This piece carries a 5 kg tool up and down a gantry's upright module. Datum: the ball screw's axis, with heights toward the tool.

- Guide block: top at -17, M3 threads 4 deep on 28 × 28.
- Module walls: 52 apart inside, 66 outside, tops at +6. Cover: 54 wide, from +15 to +23; its screw heads reach +24.6.
- Nut: body 22 × 25, flange 37 × 8 with flats 24 apart above and below, M4 screws with 4 mm heads on a 29 mm circle at 30°, 150°, 210° and 330°. Its grease groove is 19 mm behind the flange's seat. The screw is 12 mm.
- Bumpers at both ends: 8 mm across, at x = ±21.5, height -13, 323 mm apart, squeezing to 2 mm long. Stroke 250.
- Tool: four M5 on 64 across by 46 along, two 4 mm pins midway along, 64 apart.
- Switch flag: two M3 on the left side, 31 apart, height +11.

Grease must go in from the right with the cover on. Loads: 535 N thrust and 19 N·m, or 69 N·m about the rail in a crash. We build 200 a year.

The tool face must stand in front of a cover that the carriage passes under, so the section is a block with two ears. That shape is constant along its length, which suits a 6063-T6 extrusion, sawn to 66 mm, then milled and bored. With 323 mm between bumpers it travels 257 mm.

The body is 50 mm wide between the walls. Wings pass 1 mm over them, and the ears rise 1 mm outside the cover to +25, just beyond its screw heads. They are 8 mm thick, which leaves 1.5 mm beside each M5 thread.

The nut sits in a 22 mm bore behind a recess 38 mm wide and 10 mm deep. Its screw heads then stand out 2 mm, no more than a squeezed bumper. The block's M3 screws come down from the deck, with counterbores that leave 27 mm under the heads. In a crash two of them share 69/0.028 N, or 2.5 kN. Only 1.3 mm of metal remains between those holes and the nut bore.

A drilled way leads from an M4 nipple thread in the right flank to the nut's groove.

CAD program (CadQuery, mm):

```python
"""Z carriage, drawn with the sizes in Slim.

x runs across it, y along the screw toward the motor and z from the module's base toward the tool.
The screw's axis lies at z = 38, so the brief's heights are z - 38.
"""

import math
import cadquery as cq

PITCH = {3: 0.5, 4: 0.7, 5: 0.8}
CLEARANCE = {3: 3.4}
COUNTERBORE = {3: 6}
NIPPLE = (3, 5)  # DIN 3405 funnel nipple: head, thread
DOWEL = 4
DOWEL_LENGTH = 10
LEAD_IN = 0.5


class Slim:
    """The 66 mm upright module."""
    seat = 7
    carriage, carriage_half, ear_inside, ear_top, deck, wing, belly_half = 66, 36, 28, 63, 52, 45, 25
    ear_holes = (32, 23)
    flag_screws = (15.5, 49)
    grease, nipple = (-4, 48.5), 4
    blocks, block, block_holes = (3,), (40, 60.4, 14), 28  # MGW12H
    axis, screw_bore = 38, 15
    nut, nut_flange, nut_circle = (22, 25), (37, 24, 8), 29
    nut_screw, nut_turns = 4, (30, 150, 210, 330)
    bumper = (8, 5, 3)


def tapped(body, plane, points, d, depth, drill_depth=None):
    """Blind threads into the plane, with the tap drill running on below them."""
    drill_depth = drill_depth or depth + 2 * PITCH[d]
    return body.copyWorkplane(plane).pushPoints(points).cboreHole(d - PITCH[d], d, depth, drill_depth)


def ring(s, circle, turns):
    """Points on a circle about the screw."""
    return [(circle / 2 * math.cos(math.radians(a)), s.axis + circle / 2 * math.sin(math.radians(a))) for a in turns]


def squeezed(s):
    """A bumper's length at the end of its stroke."""
    return s.bumper[1] - s.bumper[2]


def nut_sink(s):
    """The flange lies so deep that its screw heads leave the bumpers their stroke."""
    return s.nut_flange[2] + s.nut_screw - squeezed(s)


def nut_seat(s):
    return nut_sink(s) - s.carriage / 2


def nut_recess(s):
    """Width of the recess that takes the ball nut's flange."""
    return s.nut_flange[0] + 1


def symmetric(half):
    """The corners of an outline from those of its right half, which rise."""
    return [*half, *[(-x, z) for x, z in reversed(half)]]


s = Slim
belly = s.seat + s.block[2]

# section
outline = symmetric([(s.belly_half, belly), (s.belly_half, s.wing), (s.carriage_half, s.wing), (s.carriage_half, s.ear_top),
                     (s.ear_inside, s.ear_top), (s.ear_inside, s.deck)])
rounded = [(s.belly_half, s.wing), (s.carriage_half, s.wing), (s.ear_inside, s.deck)]
part = (
    cq.Workplane("XZ", origin=(0, -s.carriage / 2, 0))
    .polyline(outline).close()
    .extrude(-s.carriage)
    .edges("|Y")
    .filter(lambda e: any(math.dist((abs(e.Center().x), e.Center().z), p) < 0.01 for p in rounded))
    .fillet(0.4)
)

# ball nut's recess and stepped bore
part = part.cut(
    cq.Workplane("XY", origin=(0, -s.carriage / 2, 0))
    .box(nut_recess(s), 2 * nut_sink(s), s.ear_top, centered=(True, True, False))
)
nut_depth = s.nut[1] + 1
nut_face = cq.Workplane("XZ", origin=(0, nut_seat(s), 0))
bore_face = cq.Workplane("XZ", origin=(0, nut_seat(s) + nut_depth, 0))
part = (
    part.copyWorkplane(nut_face).pushPoints([(0, s.axis)])
    .cskHole(s.nut[0], s.nut[0] + 2 * LEAD_IN, 90, nut_depth)
    .copyWorkplane(bore_face).pushPoints([(0, s.axis)])
    .cskHole(s.screw_bore, s.screw_bore + 2 * LEAD_IN, 90)
)

# block
step = s.block_holes / 2
blocks = [(x, y + dy) for x in (-step, step) for y in s.blocks for dy in (-step, step)]
part = (
    part.copyWorkplane(cq.Workplane("XY", origin=(0, 0, s.deck)))
    .pushPoints(blocks)
    .cboreHole(CLEARANCE[3], COUNTERBORE[3], s.deck - belly - 27)
)

# ear
ear_x, ear_y = s.ear_holes
ear_face = cq.Workplane("XY", origin=(0, 0, s.ear_top))
part = tapped(part, ear_face, [(x, y) for x in (-ear_x, ear_x) for y in (-ear_y, ear_y)], 5, 10)

# ear dowel
dowels = [(-ear_x, 0), (ear_x, 0)]
ream_depth = DOWEL_LENGTH / 2 + 0.5
part = (
    part.copyWorkplane(ear_face)
    .pushPoints(dowels).cskHole(DOWEL, DOWEL + 2 * LEAD_IN, 90, ream_depth)
    .pushPoints(dowels).hole(DOWEL - 0.2, ream_depth + 1)
)

# ball nut
part = tapped(part, nut_face, ring(s, s.nut_circle, s.nut_turns), s.nut_screw, 7.3)

# nipple and grease way
right_face = cq.Workplane("YZ", origin=(s.carriage_half, 0, 0))
part = tapped(part, right_face, [s.grease], s.nipple, NIPPLE[1] + 1.5, s.carriage_half - 3 + 1)

# left flag
flag_y, flag_z = s.flag_screws
left_face = cq.Workplane("ZY", origin=(-s.carriage_half, 0, 0))
part = tapped(part, left_face, [(flag_z, -flag_y), (flag_z, flag_y)], 3, 5)

result = part
```
